A mobile robot's laser scanner looks out of a slot whose 3 mm plastic floor slides off forwards with the front cover. That floor has a window 120 mm wide, open to the rear, and this part closes the window behind the scanner and backs the floor's rear edge. Measure from the front face of the steel bulkhead that carries it, its centre line and the ground: the floor's underside is 179 mm up and its rear edge ends at the bulkhead, the scanner's body starts 116 mm ahead, and a cable hole in the bulkhead reaches up to 170 mm. A cleaning hand may press with 50 N on the front edge. The shop has oil mist; 120 are needed a year.

The part has to stay on the bulkhead while the plastic floor slides away over it, so it is a flat plate that only lies underneath, 0.5 mm clear.

- Material: S235, 2.66 mm thick, because it is welded to a steel bulkhead. It is laser cut and needs no bend.
- Tongue: 150 mm wide, so it laps 15 mm under each side of the window. It reaches 108 mm forward and stops 8 mm short of the scanner.
- Ledge: along the bulkhead the plate widens to 460 mm over a depth of 25 mm, to back the floor's free rear edge.
- Strength: 50 N at the front edge acts 83 mm ahead of the ledge. 4,150 N mm over a section modulus of 177 mm³ gives 23 MPa.
- Its underside is at 175.8 mm, above the cable hole.

The part in CadQuery (millimetres):

```python
"""Lidar apron. The bulkhead's front face lies at x = -164, and forward is -x; y = 0 is the centre line and z = 0 the ground."""

import cadquery as cq

GAUGE = 2.66
SLOT_FLOOR = 182
SLOT_END = -164
LIDAR_WINDOW_BACK = -272
APRON_HALF, APRON_LEDGE, APRON_LEDGE_HALF, APRON_GAP = 75, 25, 230, 0.5
ARCH_T = 3
FRONT_WEB = SLOT_END


def apron_sheet():
    """Lies under the slot floor's free edges, and closes its window behind the lidar."""
    ledge_front = FRONT_WEB - APRON_LEDGE
    return (
        cq.Workplane("XY", origin=(0, 0, SLOT_FLOOR - ARCH_T - APRON_GAP - GAUGE))
        .polyline([
            (LIDAR_WINDOW_BACK, -APRON_HALF),
            (ledge_front, -APRON_HALF),
            (ledge_front, -APRON_LEDGE_HALF),
            (FRONT_WEB, -APRON_LEDGE_HALF),
            (FRONT_WEB, APRON_LEDGE_HALF),
            (ledge_front, APRON_LEDGE_HALF),
            (ledge_front, APRON_HALF),
            (LIDAR_WINDOW_BACK, APRON_HALF),
        ])
        .close()
        .extrude(GAUGE)
    )


result = apron_sheet()
```
